At each corner of a 22 kg drone's landing gear, a foot joins an upright leg to a skid and meets the ground. Measured up from the ground on the leg's axis, the leg is a tube of 35 mm outside and 32 mm inside that ends at 36 mm, and the skid is a 25 mm tube that runs level through that axis at 17.5 mm. A hard landing pushes up with 560 N, on wet ground, grit or concrete; 600 feet are needed a year.

600 a year suits turning from bar, and PA6 stands wet and knocks. The body is 35 mm across, flush with the leg. The leg's end stands on a shoulder at 36 mm, where 560 N on a ring of 158 mm² is only 3.5 MPa.

Above the shoulder a plug of 31.7 mm reaches 24 mm into the leg, with 0.15 mm a side for adhesive. It is bored to 25 mm to save weight, which leaves a wall of 3.35 mm. The bore stops at 41 mm, so about 11 mm of solid nylon remains between it and the skid's hole.

That hole is milled across at 25.2 mm, an easy fit for bonding the skid. It leaves 4.9 mm of nylon underneath, so the foot wears on the ground before the skid does. The bottom edge is rounded by 5 mm, so that it slides over grit instead of digging in.

CAD program (CadQuery, mm):

```python
"""Foot. The tee at the end of a leg: it is bonded into the leg, and the skid is bonded in its cross hole."""

import math
import cadquery as cq

BOND_PLAY = 0.3  # on the diameter of a bonded seat
LEG_D = 35
LEG_WALL = 1.5
FOOT_H, FOOT_ROUND, FOOT_PLUG_L, FOOT_BORE = 36, 5, 24, 25
SKID_D = 25
SKID_Z = 17.5
SKID_PLAY = 0.2


def tan(degrees):
    return math.tan(math.radians(degrees))


def turned(profile):
    """A solid about z from (diameter, z) corners."""
    return cq.Workplane("XZ").polyline([(d / 2, z) for d, z in profile]).close().revolve(360, (0, 0), (0, 1))


FOOT_TOP = FOOT_H + FOOT_PLUG_L
FOOT_PLUG_D = LEG_D - 2 * LEG_WALL - BOND_PLAY
FOOT_PLUG = [(LEG_D, FOOT_H), (FOOT_PLUG_D, FOOT_H), (FOOT_PLUG_D, FOOT_TOP - 1), (FOOT_PLUG_D - 2, FOOT_TOP)]
FOOT_BORE_TIP = FOOT_H + 5

foot = (
    turned([(0, 0), (LEG_D, 0), *FOOT_PLUG, (FOOT_BORE, FOOT_TOP), (FOOT_BORE, FOOT_BORE_TIP + FOOT_BORE / 2 / tan(59)), (0, FOOT_BORE_TIP)])
    .faces("<Z").edges().fillet(FOOT_ROUND)
)
skid_hole = cq.Workplane("YZ", origin=(0, 0, SKID_Z)).circle((SKID_D + SKID_PLAY) / 2).extrude(LEG_D, both=True)

result = foot.cut(skid_hole)
```
